On a ball screw's 10 h5 journal, one ring fills the 5.5 mm between the screw's shoulder, 12 mm or more across, and a bearing's inner ring, 10.6 to 15 mm across its face; an identical one sits between the far bearing and the locknut. A springless rubber lip for a 14 mm shaft runs on each, 1.7 mm from the bearing's face, at up to 2,500 rpm in dust and oil mist, and is slid on by hand from either end. The nut clamps with 4.65 kN, a collision can add 6,000 N, and 10,000 are needed a year.

The ring has to be a seal track and a true distance piece at once. C45 turned from bar, hardened, then ground on faces, bore and outside gives both.

- The outside is 14 mm. Each end tapers by 0.3 mm in radius over 0.8 mm, so the lip rides up without folding. The lip then runs 0.9 mm inside the full diameter.
- Both ends are alike, so it can't be fitted the wrong way round.
- The bore is 10.03 mm, which slides on the journal, with 0.3 mm chamfers.
- Each end face spans 10.63 to 13.4 mm, 52 mm². The worst load, 10.65 kN, gives 204 MPa there. On a 12 mm shoulder only 24 mm² touch and the pressure reaches about 440 MPa, one more reason to harden it.
- Parallel faces matter most, since a wedge would bend the journal when the nut is tightened.

CAD program (build123d, mm):

```python
"""Spacer."""

from build123d import *

EDGE = 0.3  # chamfer on machined edges
BORE = 10
LIP_D = 14
SPACER_L = 5.5
SPACER_BORE = BORE + 0.03  # slides on the h5 journal
SPACER_LEAD = 0.8

with BuildPart() as spacer:
    with BuildSketch(Plane.XZ):
        Polygon((0, 0), (LIP_D / 2 - EDGE, 0), (LIP_D / 2, SPACER_LEAD), (LIP_D / 2, SPACER_L - SPACER_LEAD),
                (LIP_D / 2 - EDGE, SPACER_L), (0, SPACER_L), align=None)
    revolve(axis=Axis.Z)
    Hole(SPACER_BORE / 2)
    chamfer(spacer.edges().filter_by(GeomType.CIRCLE).group_by(SortBy.RADIUS)[0], EDGE)

result = spacer.part
```
